We need a window for the back of a press and greasing station. It keeps hands out from behind while the press moves, and keeps grease in.

The opening is 620 mm wide and 387 mm high. Take its lower left corner as datum. All four sides are framed by aluminium profile, each with a slot facing the opening, 8.2 mm wide and 12.2 mm deep, all in one plane. The window goes in from above, down the side slots, before the top member is fitted. Leave about 1.5 mm on each face and at every edge inside the slots for a rubber seal.

Somebody may lean a hand on the middle with 100 N; the window must not spring out. Indoor hall, some grease, no heat. Five a year.

A hand on the middle decides this part: the sheet may bend, but its edges must stay in their slots. Polycarbonate bends without shattering, and a plain rectangle can be routed from stock sheet with no tooling.

At 5 mm thick it leaves 1.6 mm for rubber on each face. It reaches 10.5 mm into every slot, which makes it 641 × 408 mm and leaves 1.7 mm to the slot's floor.

With E = 2,300 MPa, a 100 N push bends it by about 0.0157 × 100 × 387² / 27,800 = 8.5 mm. That draws each edge in by less than 1 mm of its 10.5. The slots hold it all round, so it has no holes, where cracks could start.

CAD program (CadQuery, mm):

```python
"""Rear pane, drawn lying flat: x along its width, y up its height, z through its thickness.

The origin is the middle of one face; the opening's lower left corner is at x = -310, y = -193.5.
"""

import cadquery as cq

PROFILE = 40
HALF = PROFILE / 2
BEAM_H = 80
SPAN_X = 620
SILL_Z = 925
REAR_BEAM_Z = 1372
PANE_T = 5
PANE_BITE = 10.5
REAR_OPENING = (SPAN_X, REAR_BEAM_Z - BEAM_H / 2 - SILL_Z - HALF)
opening = REAR_OPENING

result = cq.Workplane("XY").box(
    opening[0] + 2 * PANE_BITE,
    opening[1] + 2 * PANE_BITE,
    PANE_T,
    centered=(True, True, False),
)
```
